Cover the angle sensor on the outside of a leg machine's knee hinge, 1,000 a year, against knocks, bedding and disinfectant wipes. From the hinge axis, on the outer face of the steel plate that carries it, the sensor is 20 mm across and 10 mm high with solder tags reaching 15.5 mm footward; the plate has an M3 thread 15 mm hipward and 7 mm down, and a hole 42 mm footward for an M6 screw that has a spacer 8.4 mm in diameter. A 32 mm hinge head, 5.3 mm thick, lies 7 mm behind the plate's face and should be hidden too, a tube passes 11 mm behind it, and a 4 mm cable, tied to the plate's back, leaves downward 27 mm footward of the axis. The tie's head, 5 mm wide, stands 4.1 mm in front of the plate there.

The cap is a teardrop: a round head of 28 mm radius over the sensor, running into a flat tail at the M6 screw. It is moulded in ABS with a 2 mm wall and 4 degrees of draft.

The rim reaches 10 mm behind the plate's face. That hides the hinge head's face and 3 mm of its edge, and stays 1 mm off the tube. Seen edge-on, the last 2.3 mm of the hinge head still shows. To hide it from above, the upper rim of the round head must reach 13 mm behind the plate's face, between the calf's tube and the thigh's. The lower rim can't follow, because the thigh's tube swings past 1 mm behind it as the knee bends, so from below that edge stays in view. The head stands 17 mm in front of the plate, which leaves 5 mm over the sensor for its wires, and edges are rounded to 4 mm so that bedding slides off.

The tail lies directly on the plate, with an 8.6 mm hole for the spacer. At the M3 thread a well goes down through the head to the plate, so a short screw clamps solid plastic and its head is sunk. The 28 mm radius keeps that well clear of the sloping wall.

A slot in the lower rim lets the cable out. It is open at the edge, so the cap goes on after the cable is wired.

CAD program (build123d, mm):

```python
"""Sensor cap. The origin is on the hinge axis at the rim, 10 mm behind the plate's face; X runs footward, Y down, Z outward."""

import functools
from math import asin, atan2, cos, hypot, radians, sin
from build123d import *

LOW = (Align.CENTER, Align.CENTER, Align.MIN)
CRADLE_Y = 125
TUBE_D = 18
BOSS_SHORT = 8
SENSOR_BOSS = 42
CAP_Y, CAP_R, CAP_H, CAP_WALL, CAP_DRAFT = 135, 28, 27, 2, 4
CAP_TAIL, CAP_TAIL_R, CAP_STEP, CAP_EDGE_R, CAP_CABLE_X = 46, 11, (25, 33.5), 4, 27
CAP_SCREW, CAP_WELL = (-15, 7), 8
SENSOR_PLATE_T = 3
SENSOR_Y = CRADLE_Y + TUBE_D / 2 + BOSS_SHORT


def hull(*circles):
    """The outline stretched round circles (x, y, r), given anticlockwise."""
    ends = []
    for (x0, y0, r0), (x1, y1, r1) in zip(circles, circles[1:] + circles[:1]):
        turn = atan2(y1 - y0, x1 - x0) - radians(90) + asin((r0 - r1) / hypot(x1 - x0, y1 - y0))
        ends.append([Vector(x + r * cos(turn), y + r * sin(turn)) for x, y, r in ((x0, y0, r0), (x1, y1, r1))])
    edges = []
    for (a, b), (c, _) in zip(ends, ends[1:] + ends[:1]):
        edges += [Edge.make_line(a, b), Edge.make_tangent_arc(b, b - a, c)]
    return Face(Wire(edges))


def shoulder(part, bottom):
    """The edges where the walls that rise from the bottom meet the top."""
    return [e for f in part.faces() if f.bounding_box().min.Z < bottom + 1 for e in f.edges() if e.bounding_box().min.Z > bottom + 1]


CAP_SEAT = SENSOR_Y + SENSOR_PLATE_T - CAP_Y
CAP_TAIL_H = CAP_SEAT + CAP_WALL  # the tail lies on the sensor plate


@functools.cache
def cap_body(wall):
    with BuildPart() as top:
        with BuildSketch(Plane.XZ) as crest:
            Polygon((-40, 0), (70, 0), (70, CAP_TAIL_H - wall), (CAP_STEP[1] - wall / 2, CAP_TAIL_H - wall), (CAP_STEP[0] - wall / 2, CAP_H - wall), (-40, CAP_H - wall), align=None)
            fillet([v for v in crest.vertices() if 0 < v.X < 60], CAP_EDGE_R + 1)
        extrude(crest.sketch, 40, both=True)
    with BuildPart() as body:
        extrude(hull((0, 0, CAP_R - wall), (CAP_TAIL, 0, CAP_TAIL_R - wall)), CAP_H + 2, taper=CAP_DRAFT)
        add(top.part, mode=Mode.INTERSECT)
        fillet(shoulder(body.part, 0), CAP_EDGE_R - wall)
    return body.part


outer, room, middle = cap_body(0), cap_body(CAP_WALL), cap_body(CAP_WALL / 2)
well = CAP_WELL / 2
cup = Pos(*CAP_SCREW, CAP_SEAT) * Cone(well + 1.7, well + 2.1, CAP_H, align=LOW) & middle
with BuildPart() as cap:
    add(outer)
    add(room, mode=Mode.SUBTRACT)
    add(cup)
    with Locations((*CAP_SCREW, CAP_TAIL_H)):
        Cone(well, well + 0.4, CAP_H, align=LOW, mode=Mode.SUBTRACT)
        Cylinder(1.7, 2 * CAP_WALL, mode=Mode.SUBTRACT)
    with Locations((SENSOR_BOSS, 0, CAP_TAIL_H)):
        Cylinder(4.3, 3 * CAP_WALL, mode=Mode.SUBTRACT)
    with BuildSketch(Plane.XZ.offset(-8)):  # the cable leaves downward
        with Locations((CAP_CABLE_X, 0)):
            Trapezoid(6, 8, 86, align=(Align.CENTER, Align.MIN))
    extrude(amount=-CAP_R, mode=Mode.SUBTRACT)

result = cap.part
```
